Design the little door over the main switch and charge socket in the side of a cleaning robot. It is opened by hand, should leave no hinge visible outside, and should drop shut and stay shut. We build 200 a year, for indoor use.

Datum is the middle of the opening, on the outer face of the flat 3 mm panel. The opening is 98 wide and 60 high with 4 mm corners. Two 3 mm hinge pins lie on one line, 47 above the datum and 9 behind the face. They reach inward from 52 to 40 mm on either side of the middle, and the walls they sit in are 99 mm apart inside. The well behind is 40 mm deep. The switch knob, 30 across and centred 20 to the front and 12 above, comes to 16 mm behind the face. A 6 x 3 magnet sits in the well, 23 below the datum, with its front 3.3 mm behind the face. The panel has a 24 mm finger hole centred 36 to the rear and 36.5 below. The door must open 80 degrees.

A hidden hinge means the door has to reach round the edge of the panel to pins inside. I do that with two curved necks, arcs of 23 to 30 mm radius about the pin line. The panel's edge lies up to 19.2 mm from that line where it is straight, but 21.1 mm where the necks' outer edges pass the opening's rounded corners, so arcs that began at 21 mm would touch it there. These clear it by 1.9 mm, and still by 0.15 mm when the flap slides sideways against the opening. They reach 38.5 mm behind the face, which leaves 1.5 mm to the floor of the well. Cut off along a radius, at 28 degrees, the necks would break through the plate's outer face, and their ends would stand up to 1.8 mm proud and be seen. I end them level instead, halfway through the plate and 1.5 mm under that face, which stays plain.

Those hooked necks would need slides in a mould, which 200 a year won't pay for. The flap is therefore printed in PA12 in one piece and painted.

The plate is 118 x 73 and 3 mm thick. It overlaps the opening by 10 mm at the sides and 6.5 mm above and below, and stands 0.3 mm off the panel. Its lower edge crosses the finger hole, so a fingertip gets behind it. The necks are 12 mm wide with 3.4 mm holes for the pins. A 10 mm boss holds a second magnet opposite the one in the well; weight closes the flap and the magnets keep it closed.

The model, in OpenSCAD:

```openscad
// Service flap. Built on the panel's face: x runs rearward, y up, z outward. Two swan necks reach its concealed pins.

$fn = 96;
eps = 0.01;

WALL = 3;  // thickness of the plate, and depth of the magnet's pocket
DOOR_SIZE = [118, 73];
DOOR_RADIUS = 10;
DOOR_FILLET = 1.5;
DOOR_GAP = 0.3;
DOOR_AXIS = [47, -9];
DOOR_NECK = [23, 30];  // clears the opening's rounded corners
DOOR_NECK_X = 42.5;
DOOR_NECK_WIDTH = 12;
NECK_TOP = DOOR_GAP + WALL / 2 - DOOR_AXIS[1];  // above the pins: the necks end inside the plate, and don't show
MAGNET_Y = -23;

function polar(radius, angle) = radius * [cos(angle), sin(angle)];

module rod(d, z0, z1) {
    translate([0, 0, min(z0, z1)])
        cylinder(d = d, h = abs(z1 - z0));
}

// One corner of the plate, with its outer edge rounded
module corner() {
    rotate_extrude()
        hull() {
            square([DOOR_RADIUS, WALL - DOOR_FILLET]);
            square([DOOR_RADIUS - DOOR_FILLET, WALL]);
            intersection() {
                translate([DOOR_RADIUS - DOOR_FILLET, WALL - DOOR_FILLET])
                    circle(DOOR_FILLET);
                square([DOOR_RADIUS, WALL]);
            }
        }
}

module plate() {
    translate([0, 0, DOOR_GAP])
        hull()
            for (x = [-1, 1], y = [-1, 1])
                translate([x * (DOOR_SIZE[0] / 2 - DOOR_RADIUS), y * (DOOR_SIZE[1] / 2 - DOOR_RADIUS), 0])
                    corner();
}

// Profile of a swan neck, around its pin
module neck_profile() {
    difference() {
        union() {
            intersection() {
                difference() {
                    circle(DOOR_NECK[1], $fn = 192);
                    circle(DOOR_NECK[0], $fn = 192);
                }
                polygon([[0, 0], [0, NECK_TOP], [-60, NECK_TOP], polar(60, 205), polar(60, 257)]);
            }
            rotate(255)
                translate([0, -7.8 / 2])
                    square([DOOR_NECK[1] - 0.5, 7.8]);
            circle(4);
        }
        circle(1.7);
    }
}

module neck() {
    rotate([90, 0, 90])
        linear_extrude(DOOR_NECK_WIDTH, center = true)
            translate(DOOR_AXIS)
                neck_profile();
}

difference() {
    union() {
        plate();
        for (x = [-DOOR_NECK_X, DOOR_NECK_X])
            translate([x, 0, 0])
                neck();
        translate([0, MAGNET_Y, 0])
            rod(10, -WALL, 1);
    }
    translate([0, MAGNET_Y, 0])
        rod(6.2, -WALL - eps, 0);
}
```
